- Carries the push of a 25 mm air piston to the jaw drive of a gripper, over a 14 mm stroke.
- Datum: the face where the rod seats on the piston.
- Piston: aluminium, with a spigot 5.96 mm across and 5 mm long that is bonded into the rod.
- Driver: steel, its face 30.3 mm from the datum, with a socket 6 mm across and 2 mm deep for centring.
- One M4 screw passes through piston and rod into the driver, and clamps all three with about 2.5 kN.
- Seal: polyurethane U-cup for an 8 mm rod; the rod enters it driver end first.
- Guide: 8 mm bore in hard-anodised aluminium.
- Push 344 N at 7 bar. Moist air, cylinder grease, 1,500 a year.

Since the screw runs through the rod, the rod is a tube in compression and needs no threads. The hole is 4.3 mm. A 6 mm socket, 5.2 mm deep, takes the piston's spigot with room for the bond, and a 5.96 x 1.8 mm spigot centres the driver.

The smallest bearing face is the shoulder against the driver, a ring of 14 mm² inside the tapered lead. There (2,500 + 344) / 14 = about 200 MPa, which hardened steel carries easily. The aluminium piston's shoulder sees about 185 MPa, below its yield of about 275. Stainless 420 hardens and resists moist air.

It is turned, hardened and ground to 7.94 mm for the seal and guide. The driver end tapers at 20° over 0.8 mm, so it opens the seal's lips without cutting them.

The part in FreeCAD (millimetres):

```python
"""Piston rod."""

import math

import FreeCAD as App
import Part
from FreeCAD import Vector

PIVOT_X = 92.5
LEAD_IN = 0.3
ROD_D = 8
ROD_LEAD, SEAL_LEAD_ANGLE = 0.8, 20
RING_X = 5.2
RING_GROOVE_W = 1.3
PLUG_T = 3.7
PLUG_BOSS_L = 2.8
PISTON_T = 8
PISTON_HUB_L = 0.5
ROD_PLAY, ROD_HOLE_D = 0.06, 4.3
SPIGOT_D = 6
SPIGOT_L = 1.8
SPIGOT_PLAY = 0.04
ROD_SOCKET_L = 5.2
PLUG_X = RING_X + RING_GROOVE_W
STEP_X = PLUG_X + PLUG_T
PISTON_X = STEP_X + PLUG_BOSS_L
ROD_X = PISTON_X + PISTON_T + PISTON_HUB_L
CAM_ARM = 28
DRIVER_L = 12.7
CAM_X = PIVOT_X - CAM_ARM
DRIVER_X = CAM_X - DRIVER_L
ROD_L = DRIVER_X - ROD_X


def turned(points):
    """The half section of a round piece."""
    corners = [Vector(x, 0, z) for x, z in points]
    return Part.Face(Part.makePolygon(corners + corners[:1]))


r, hole, spigot = (ROD_D - ROD_PLAY) / 2, ROD_HOLE_D / 2, (SPIGOT_D - SPIGOT_PLAY) / 2
rod = turned([
    (SPIGOT_D / 2 + LEAD_IN, 0), (r, 0), (r, ROD_L - ROD_LEAD),
    (r - ROD_LEAD * math.tan(math.radians(SEAL_LEAD_ANGLE)), ROD_L), (spigot, ROD_L),
    (spigot, ROD_L + SPIGOT_L - LEAD_IN), (spigot - LEAD_IN, ROD_L + SPIGOT_L),
    (hole, ROD_L + SPIGOT_L), (hole, ROD_SOCKET_L), (SPIGOT_D / 2, ROD_SOCKET_L),
    (SPIGOT_D / 2, LEAD_IN)]).revolve(Vector(0, 0, 0), Vector(0, 0, 1), 360)

result = rod
Part.show(result)
```
